Ten a year are needed of a ring that clamps a robot link to its joint actuator, against up to 36 Nm of twist or tilt. Distances count back from the joint's output face: the link's 2 mm lip has its front at 13.5 mm and a 59.2 mm opening, through which a fixed 59 mm neck stands up to 11.8 mm; eight M3 threads on a 68.5 mm circle, the first at 30°, start at 17.5 mm. Two 2 mm dowels key the lip to the actuator against twist; they end 0.2 mm behind the lip's front. A 53 mm hub turns inside the ring, the next link sweeps past at the output face, and after a power cut a technician must be able to set the hub by eye to a zero on this part.

Tilt sets the screw load: 4 x 36 / (8 x 0.0685) = 263 N on the worst of eight M3 screws, small beside the 2 kN or so that each gives when tightened to 1.2 Nm.

I turn the ring from aluminium bar. A flange 80 mm across and 2 mm thick presses on the link's lip, and a 70 mm ring stands 5 mm above it as a stiffener. The recess for the neck is 0.2 mm deeper than the neck is high, so the screws clamp the lip and nothing else. The bore clears the hub by 0.5 mm all round.

The stiffener would cover the screws, so 24 scallops of 6 mm are milled into its edge. Every third one takes a 5.5 mm screw head, sunk below the front face. A groove 1 mm wide and 0.3 mm deep in that face is the zero mark.

CAD program (CadQuery, mm):

```python
"""Large nose."""

import cadquery as cq

NOSE_TOP = -6.5
NOSE_SEAT = -11.5
COLLAR_FRONT = -13.5
SCALLOP_W = 6
NECK_TOP = -11.8
NECK_WALL = 3
INDEX_MARK = (1, 0.3)
HUB = 53
NOSE = 70
FLANGE = 80
NOSE_PCD = 68.5
SCALLOPS = 24
CLEAR = 3.4

neck_d = HUB + 2 * NECK_WALL
bore, recess, floor = (HUB + 1) / 2, (neck_d + 0.1) / 2, NECK_TOP + 0.2

# A turned profile, as corners (radius, z).
nose_profile = [
    (bore, NOSE_TOP - 0.3),
    (bore + 0.3, NOSE_TOP),
    (NOSE / 2 - 1, NOSE_TOP),
    (NOSE / 2, NOSE_TOP - 1),
    (NOSE / 2, NOSE_SEAT),
    (FLANGE / 2 - 0.5, NOSE_SEAT),
    (FLANGE / 2, NOSE_SEAT - 0.5),
    (FLANGE / 2, COLLAR_FRONT),
    (recess + 0.3, COLLAR_FRONT),
    (recess, COLLAR_FRONT + 0.3),
    (recess, floor),
    (bore, floor),
]
body = cq.Workplane("XZ").polyline(nose_profile).close().revolve(360, (0, 0, 0), (0, 1, 0))

scallops = (
    cq.Workplane("XY")
    .workplane(offset=NOSE_SEAT)
    .polarArray(NOSE_PCD / 2, 30, 360, SCALLOPS)
    .circle(SCALLOP_W / 2)
    .extrude(NOSE_TOP - NOSE_SEAT)
)

nose_screws = (
    cq.Workplane("XY")
    .workplane(offset=COLLAR_FRONT)
    .polarArray(NOSE_PCD / 2, 30, 360, SCALLOPS // 3)
    .circle(CLEAR / 2)
    .extrude(NOSE_SEAT - COLLAR_FRONT)
)

# The radii at which the zero mark's round ends have their centres.
inner, outer = HUB / 2 + 1.5, (NOSE_PCD - SCALLOP_W) / 2 - 1
wide, deep = INDEX_MARK
index_mark = (
    cq.Workplane("XY")
    .workplane(offset=NOSE_TOP - deep)
    .center((inner + outer) / 2, 0)
    .slot2D(outer - inner + wide, wide)
    .extrude(deep)
)

result = body.cut(scallops).cut(nose_screws).cut(index_mark)
```
